On a truck's 48 V power deck this conductor joins the negative M8 terminals of two motor inverters, 240 mm apart and level with each other. The battery lead arrives at the first, so the span between them carries the second inverter's 150 A for 40% of a shift; two small leads of 12 and 15 A need M4 threads 55 and 120 mm from the first terminal. The positive conductor runs 27 mm to one side of the terminals' line and again 27 mm beyond the second. One hundred a year.

Next to the first terminal the two small leads add 27 A, which makes 177 A for 40% of the time and 27 A for the rest. That heats like a steady 114 A. A copper strip of 26 × 4 mm has 104 mm², so it carries 1.1 A/mm², and even beside a 9 mm screw hole, where 68 mm² remain, the full 177 A makes only 2.6 A/mm². It loses well under 1 W and needs no cooling.

The width comes from the neighbours. With 13 mm either side of the terminals' line, 14 mm of air is left to the positive conductor, both beside the bar and past its end. A wider, thinner strip would use up that gap.

The 4 mm thickness also gives the two M4 leads nearly six turns of thread, so they need no nuts underneath, where nobody could hold them. The bar is 266 mm long, flat, with rounded corners. It is cut by laser, then drilled and tapped, and left bare so that the terminals touch copper.

CAD program (CadQuery, mm):

```python
"""Minus bar. It lies along y: the first terminal is at (-150, 390), the second at (-150, 150), and z = 0 is the underside."""

import cadquery as cq

CLEAR = {3: 3.4, 4: 4.5, 5: 5.5, 6: 6.6, 8: 9, 10: 11, 12: 13.5, 14: 15.5, 16: 17.5, 20: 22}
BUS_T = 4
MINUS_X = -150
MINUS_STUDS = [(MINUS_X, 390), (MINUS_X, 150)]
MINUS_TAPS = [(MINUS_X, 335), (MINUS_X, 270)]

(x, far), (_, near), w = *MINUS_STUDS, 13

bar = (
    cq.Workplane("XY")
    .center(x, (near + far) / 2)
    .rect(2 * w, far - near + 2 * w)
    .extrude(BUS_T)
    .edges("|Z")
    .fillet(4)
)
studs = cq.Workplane("XY").pushPoints(MINUS_STUDS).circle(CLEAR[8] / 2).extrude(BUS_T)
taps = cq.Workplane("XY").pushPoints(MINUS_TAPS).circle(4 / 2).extrude(BUS_T)

result = bar.cut(studs).cut(taps)
```
